A drone's battery slides in from the tail on a tray. This is the right-hand guide. x runs forward from the craft's centre, y left, z up from the ground.

- Tray: 96 mm wide, 2.5 mm thick, underside z 243.5. At each corner a runner 8 mm long, 5 wide and 4.5 high lies along its edge. Shut, it reaches from x -94 to 104 and must stop there.
- Tray and battery weigh 2 kg; their centre is at x 5 when shut.
- Let go half way out, the tray must not fall. Held level, it must come right out.
- Floor top z 241, 1 mm sheet, reachable from below.
- Battery straps reach y -38.5; brackets start at y -70; a 7 mm pipe stands at x -113, y -58.5; the tail's tabs start at x -126.
- Two 3.4 mm leads run along y -62, z 248, and need holding.
- A hard landing presses 220 N down on it.
- 50 a year.

Groove, catch and lead clips in one piece suit sintered PA12, which also slides well and needs no mould.

The rail is 230 mm long and 10 mm high. Its groove is 5 mm high for the 4.5 mm runners, with 0.5 mm of play at the side. The lip under it lies on the floor, so a landing only squeezes it. The mouth flares over 6 mm to find the tray, and the front is closed at x 104 as the stop.

The catch is a notch in the groove's roof from x -62 to -50. When the front runner reaches it, the tray is 158 mm out and its centre is at x -153, beyond the rail's end at -122. Let go, it tips, the runner rises into the notch and holds. Kept level, it passes under. A ramp leads out forward, with a blunt 1.5 mm nose. It takes a runner that is up to 1.5 mm off the lip; on a tipped tray the runner stands 3 mm up and butts against the nose, so the tray's tail end must be lifted level before it is pushed back in.

Five bosses take screws from below. Two slit clips hold the leads.

The model, in build123d:

```python
"""Battery rail right."""

from build123d import *

FLOOR_T = 1.0
FLOOR_Z = 240
BAY_Z = FLOOR_Z + FLOOR_T
PRINT_PLAY = 0.5  # play round the tray's runners in the groove
PACK, PACK_X = (190, 75, 65), 5
TRAY_W = 96
TRAY_Z = 243.5
TRAY_END = (3, 76, 20)  # thickness, width and height of the walls at both ends of the pack
TRAY_X = [PACK_X + s * (PACK[0] / 2 + 1 + TRAY_END[0]) for s in (-1, 1)]
TRAY_LUG = (8, 5, 4.5)  # length, width, height; the tray runs in the rails on four of them
RAIL_X, RAIL_Y, RAIL_H = (-122, TRAY_X[1] + 4), (44, 51.5), 10
CATCH_X = (-62, -50, -44)  # a tray that is let go half out tips, and its front lugs rise into this notch; held level, it comes right out
CATCH_NOSE = 1.5  # the notch's ramp ends blunt, at this thickness
RAIL_SCREW_X, RAIL_SCREW_Y = (-106, -72, -22, 22, 88), 52.5
RAIL_EYE_X, RAIL_EYE_Y, RAIL_EYE_Z = (-44, 36), 62, 248
SOCKET_AT = (-83, 47.5, 281.5)  # the battery is plugged in by hand, behind the door
MAIN_PLUG, MAIN_POLES, MAIN_LEAD = (13.5, 27), 13, 6.3  # AS150U: width, height; between its poles; 8 AWG silicone lead
SOCKET_L = 23
SOCKET_EARS, SOCKET_SEAT = (35, 3), 6  # pitch of the screws, thickness; from the mouth to the bracket
LEAD_CLIP_X = (15, 92)
PITCH = {2: 0.4, 2.5: 0.45, 3: 0.5, 4: 0.7, 5: 0.8}
PILOT_29 = 2.3
UP = (Align.CENTER, Align.CENTER, Align.MIN)
DOWN = (Align.CENTER, Align.CENTER, Align.MAX)
BOTH = (1, -1)
ZM = (0, 0, -1)
XP = (1, 0, 0)


def facing(at, out):
    """A place whose z axis points out of the work."""
    return Plane(origin=at, z_dir=out).location


def rounded(corners):
    """A face through corners (x, y, radius)."""
    with BuildSketch(mode=Mode.PRIVATE) as sketch:
        with BuildLine():
            Polyline(*[c[:2] for c in corners], close=True)
        make_face()
        for x, y, r in corners:
            if r:
                fillet(sketch.vertices().sort_by_distance((x, y, 0))[0], r)
    face = sketch.sketch.face()
    return face if face.normal_at().Z > 0 else -face


def drilled(rows):
    """Holes (at, out, d, depth, tapped). A tapped hole's core runs three pitches deeper than its thread."""
    for at, out, d, depth, tapped in rows:
        with Locations(facing(at, out) * Pos(0, 0, 1)):
            Cylinder(d / 2, depth + 1, align=DOWN, mode=Mode.SUBTRACT)
            if tapped:
                Cylinder((d - PITCH[d]) / 2, depth + 1 + 3 * PITCH[d], align=DOWN, mode=Mode.SUBTRACT)


SOCKET_SCREWS = [Pos(SOCKET_AT) * Pos(SOCKET_SEAT, 0, s * SOCKET_EARS[0] / 2) * Rot(0, -90, 0) for s in BOTH]


def socket_bracket():
    """On the left rail: a bracket for the battery's socket and two clips for its leads, all open toward the pack."""
    (x, y, z), (wide, high), top = SOCKET_AT, MAIN_PLUG, BAY_Z + RAIL_H
    seat, head, web = x + SOCKET_SEAT, z + SOCKET_EARS[0] / 2 + 4, y + wide / 2 + PRINT_PLAY
    with BuildPart(mode=Mode.PRIVATE) as bracket:
        extrude(Plane.XZ.offset(-web) * rounded([(seat - 9, BAY_Z, 0), (seat + 25, BAY_Z, 0), (seat + 8, head, 0), (seat, head, 0), (seat, top + 10, 0)]), amount=2.8, dir=(0, 1, 0))
        with Locations((seat, RAIL_Y[0], top)):
            Box(8, web - RAIL_Y[0], head - top, align=Align.MIN)
        with Locations((seat - 4, RAIL_Y[1], BAY_Z)):
            Box(24, web - RAIL_Y[1], RAIL_H, align=Align.MIN)
        with Locations(SOCKET_AT):
            Box(2 * SOCKET_L, wide + 2 * PRINT_PLAY, high + 2 * PRINT_PLAY, mode=Mode.SUBTRACT)
        with Locations(*SOCKET_SCREWS):
            Hole(PILOT_29 / 2, 8)
        for at in LEAD_CLIP_X:
            with Locations((at, y, top)):
                Box(4, MAIN_LEAD + 4, z + MAIN_POLES / 2 + 5.5 - top, align=UP)
            for s in BOTH:
                with Locations(facing((at, y, z + s * MAIN_POLES / 2), XP)):
                    Cylinder(MAIN_LEAD / 2 + 0.2, 4, mode=Mode.SUBTRACT)
                with Locations((at, y - MAIN_LEAD / 2, z + s * MAIN_POLES / 2)):
                    Box(4, MAIN_LEAD, MAIN_LEAD - 1, mode=Mode.SUBTRACT)
    return bracket.part


side = -1

(x0, x1), (y0, y1), (catch, flat, ramp) = RAIL_X, RAIL_Y, CATCH_X
low, high, top = TRAY_Z, TRAY_Z + TRAY_LUG[2] + PRINT_PLAY, BAY_Z + RAIL_H
with BuildPart() as rail:
    with Locations((x0, y0, BAY_Z)):
        Box(x1 - x0, y1 - y0, RAIL_H, align=Align.MIN)
    with Locations(*[(x, RAIL_SCREW_Y, BAY_Z) for x in RAIL_SCREW_X]):
        Cylinder(3.5, RAIL_H, align=UP)
    with BuildSketch(Plane.XZ.offset(-y0)):  # groove: flared at the mouth, notched for the catch, shut at the front
        add(rounded([(x, z, 0) for x, z in ((x0, low - 1.2), (x0 + 6, low), (TRAY_X[1], low), (TRAY_X[1], high), (ramp, high), (flat, top - CATCH_NOSE), (flat, top), (catch, top), (catch, high), (x0 + 6, high), (x0, high + 1.2))]))
    extrude(amount=y0 - TRAY_W / 2 - PRINT_PLAY, mode=Mode.SUBTRACT)
    for x in RAIL_EYE_X:  # clips for the rear controller's leads
        with Locations((x, (y1 + RAIL_EYE_Y + 6.5) / 2, BAY_Z)):
            Box(4, RAIL_EYE_Y + 6.5 - y1, 2 * (RAIL_EYE_Z - BAY_Z) - 1, align=UP)
        with Locations(facing((x, RAIL_EYE_Y, RAIL_EYE_Z), XP)):
            Cylinder(4.6, 4, mode=Mode.SUBTRACT)
        with Locations((x, RAIL_EYE_Y, RAIL_EYE_Z)):
            Box(4, 3, RAIL_H, align=UP, mode=Mode.SUBTRACT)
    if side > 0:
        add(socket_bracket())
    drilled([((x, RAIL_SCREW_Y, BAY_Z), ZM, PILOT_29, RAIL_H, False) for x in RAIL_SCREW_X])
    if side < 0:
        mirror(about=Plane.XZ, mode=Mode.REPLACE)

result = rail.part
```
